- When a robot comes down off a door sill, its tail can land on the edge. This part lets the tail roll off and not hang there.
- Fixed steel pin, 2 mm in diameter, across the robot, 10.5 mm above the floor.
- Bracket cheeks stand 10.4 mm apart.
- It must stay at least 5 mm clear of a flat floor.
- Worst load: 17 N, with the drive wheels hanging free and the robot resting on its front caster and this part.
- It turns only now and then, dry, among dust and drips from a mop.
- 50,000 a year.

Ground clearance sets the size: with the pin at 10.5 mm, a radius of 5 mm leaves 5.5 mm under the roller. The length is 10 mm, which gives 0.2 mm to each cheek.

The load is small for acetal on steel. The bore bears mainly in the middle, and even on 2 mm of length 17 N makes only 17 / (2 × 2) = 4.25 MPa. It needs no bush and no grease, and damp does not make it seize.

At this size a plain solid roller will do, with a wall of about 4 mm and no coring. It is widest in the middle and 0.2 mm less in radius at the ends, so an injection mould can part there and draw both ways. The bore likewise opens from 2.2 mm in the middle to 2.3 mm at the ends. Rounded ends keep the corners from catching on the sill.

The model, in CadQuery:

```python
"""Tail roller, about its own axis: z runs along the pin, which lies across the robot, and z = 0 is the middle of the roller's length."""

import cadquery as cq

TAIL = dict(r=5.0, wide=10.0)

half, r = TAIL["wide"] / 2, TAIL["r"]
roller = (
    cq.Workplane("XZ")
    .polyline([(1.1, 0), (1.16, -half), (r - 0.2, -half), (r, 0), (r - 0.2, half), (1.16, half)])
    .close()
    .revolve(360, (0, 0, 0), (0, 1, 0))
    .faces("|Z")
    .edges(cq.selectors.RadiusNthSelector(-1))
    .fillet(0.8)
)

result = roller
```
